Press an AA cell against its plus contact and carry up to 0.79 A from its minus pole. The spring is fixed to a flat steel plate, 53.3 mm from the plus contact; cells are 49.2 to 50.5 mm long, so 2.8 to 4.1 mm is left for it. The opening in front of the plate is 9.4 mm wide. On the plate a strap 1.6 mm wide, set at 45°, is pressed down on whatever is put under it and then soldered. At least 2 N is wanted with the shortest cell, and a child must still be able to push the cell in. It is used indoors, in 60,000 holders a year with two springs each.

Only 2.8 mm is left behind the longest cell, so a plain cylinder of coils would soon be solid. I wind a cone: four turns of 0.5 mm wire whose radius shrinks from 3.9 to 2.5 mm. Neighbouring turns are offset by 0.4 mm and nest to about 1.7 mm.

The largest coil is 8.3 mm over the wire and passes the 9.4 mm opening. Free, the cone is 9.3 mm high. Its rate, summed over the coils, is about 0.56 N/mm until the widest coils lie solid, from about 2.5 N. Each half turn can close by about 0.95 mm; the rest of the travel falls to the narrower, stiffer coils:

- shortest cell, 5.2 mm: two half turns are closed, and the other six give (5.2 − 1.9) mm × 0.93 N/mm = 3.1 N
- longest cell, 6.5 mm: four half turns are closed, and the other four give (6.5 − 3.8) mm × 1.75 N/mm = 4.7 N, which a child can still push

The widest coil that is still free then sees 8 × 4.7 × 6.2 / (π × 0.5³), about 590 MPa, which is modest for spring steel wire.

The wire starts with a straight tail for the strap and turns into the first coil through a 1.2 mm radius. Nickel over the finished spring protects it and takes solder.

CAD program (build123d, mm):

```python
"""Cell spring."""

from build123d import *

SPRING_WIRE = 0.5
CELL_SPRING = (3.9, 0.2, 8, 2.2)  # first radius, step for each half turn, half turns, pitch
SPRING_HOOK = 1.2  # radius from the tail into the first coil
SPRING_TAIL = (-2, CELL_SPRING[0] - SPRING_HOOK)

first, step, count, pitch = CELL_SPRING
with BuildPart() as spring:
    with BuildLine() as wire:
        Line((SPRING_TAIL[0], 0), (SPRING_TAIL[1], 0))
        end = TangentArc((SPRING_TAIL[1], 0), (first, SPRING_HOOK), tangent=(1, 0)) @ 1
        for k in range(count):
            way = (-1) ** k
            end = TangentArc(end, end + Vector(-2 * way * (first - k * step), 0, pitch / 2), tangent=(0, way, 0)) @ 1
    with BuildSketch(Plane.YZ.offset(SPRING_TAIL[0])):
        Circle(SPRING_WIRE / 2)
    sweep(path=wire.wire())

result = spring.part
```
